Holds the bearings and gearmotor that roll a rover's gripper. Positions: forward from the gearmotor's mounting face, and from the roll axis.

- Gearmotor, behind: 34 mm square flange, four 3.4 mm holes on a 27 mm square, 28.9 mm pilot 2 mm long.
- Gripper's neck: 20 mm journal with two 20 × 32 × 7 ball bearings, at 6 to 13 and 25 to 32 mm, and a 12 mm spacer between their outer rings. Neck and bearings go in from the front as a unit; a 3 mm plate then closes the front.
- Hand plate, below: its top is 20 mm under the axis. It is 44 mm wide here and ends at 32 mm.
- Load: 5 kg held 211 mm forward, plus a 1.1 kg gripper.
- Desert use; one a year.

With a flat plate below and a square motor behind, a block suits better than a round housing. It is milled from 6061, 44 mm wide, 42 mm high and 32 mm long, and its flat sole sits on the hand plate.

One 32 mm seat, 26 mm deep from the front, takes both bearings, so they share an axis and the neck goes in assembled. At the back a 29 mm bore centres the motor's pilot and leaves a 1.5 mm step behind the rear bearing.

The bearings' middles are 19 mm apart. The 5 kg acts 182 mm ahead of the front one; with the gripper's weight that is about 10 N m, or some 520 N on the rear bearing.

Four M3 threads hold the motor and four the front plate. Two M5 threads in the sole, 16 mm either side of the axis, pass beside the bearing seat.

The model, in CadQuery:

```python
"""Roll housing. Z points forward along the roll axis, from 0 at the gearmotor's mounting face; Y points up.

roll_a0 and roll_a1 are counted from a point 116 mm behind that face.
"""

import cadquery as cq
from math import radians, tan

PITCH = {2: 0.4, 2.5: 0.45, 3: 0.5, 4: 0.7, 5: 0.8, 6: 1.0, 8: 1.25, 10: 1.5}
BEARINGS = {"628": (8, 24, 8), "6004": (20, 42, 12), "6005": (25, 47, 12), "6801": (12, 21, 5), "6802": (15, 24, 5), "6804": (20, 32, 7),
            "6901": (12, 24, 6), "7002": (15, 32, 9), "7201": (12, 32, 10)}
EDGE = 0.5  # the lead-in chamfer
SIDES = (-1, 1)
hand_top = -20
hand_w = 44
roll_a0, roll_a1, roll_top, roll_motor_square, retainer_square = 116, 148, 22, 27, 32


def grid(dx, dy, x=0, y=0):
    return [(x + i * dx / 2, y + j * dy / 2) for i in (-1, 1) for j in (-1, 1)]


def level(points, z):
    return [(x, y, z) for x, y in points]


UP, DOWN = (0, 0, 1), (0, 0, -1)


def hole_profile(d, depth):
    """Half section of a blind hole: threads at their major diameter, drilled three pitches on."""
    r = d / 2
    core, deep = (d - PITCH[d]) / 2, depth + 3 * PITCH[d]
    return [(0, 0), (r, 0), (r, -depth), (core, -depth), (core, -deep), (0, -deep - core / tan(radians(59)))]


def drill(body, table):
    """Cuts a table of holes into the body."""
    for d, points, depth, way in table.values():
        hole = cq.Workplane("XZ").polyline(hole_profile(d, depth)).close().revolve(360, (0, 0, 0), (0, 1, 0))
        for p in points:
            mouth = cq.Plane(origin=p, normal=cq.Vector(*way) * -1)
            body = body.cut(cq.Workplane(obj=hole.val().moved(mouth.location)))
    return body


roll_screws = [(roll_a0 + 16, side * (hand_w / 2 - 6)) for side in SIDES]
roll_l, roll_bore, roll_seat_z = roll_a1 - roll_a0, 29, 6
# diameter, points, depth, way
roll_housing_holes = dict(motor=(3, level(grid(roll_motor_square, roll_motor_square), 0), 7, UP),
                          retainer=(3, level(grid(retainer_square + 3, retainer_square), roll_l), 7, DOWN),
                          plate=(5, [(y, hand_top, a - roll_a0) for a, y in roll_screws], 7.5, (0, 1, 0)))

housing = (
    cq.Workplane("XY")
    .moveTo(0, (hand_top + roll_top) / 2)
    .rect(hand_w, roll_top - hand_top)
    .extrude(roll_l)
    .edges("|Z and >Y")
    .fillet(3)
    .cut(cq.Workplane("XY").circle(roll_bore / 2).extrude(roll_l))
    .cut(cq.Workplane("XY").workplane(offset=roll_seat_z).circle(BEARINGS["6804"][1] / 2).extrude(roll_l))
    .faces(">Z")
    .edges(cq.selectors.RadiusNthSelector(-1))
    .chamfer(EDGE)
)

result = drill(housing, roll_housing_holes)
```
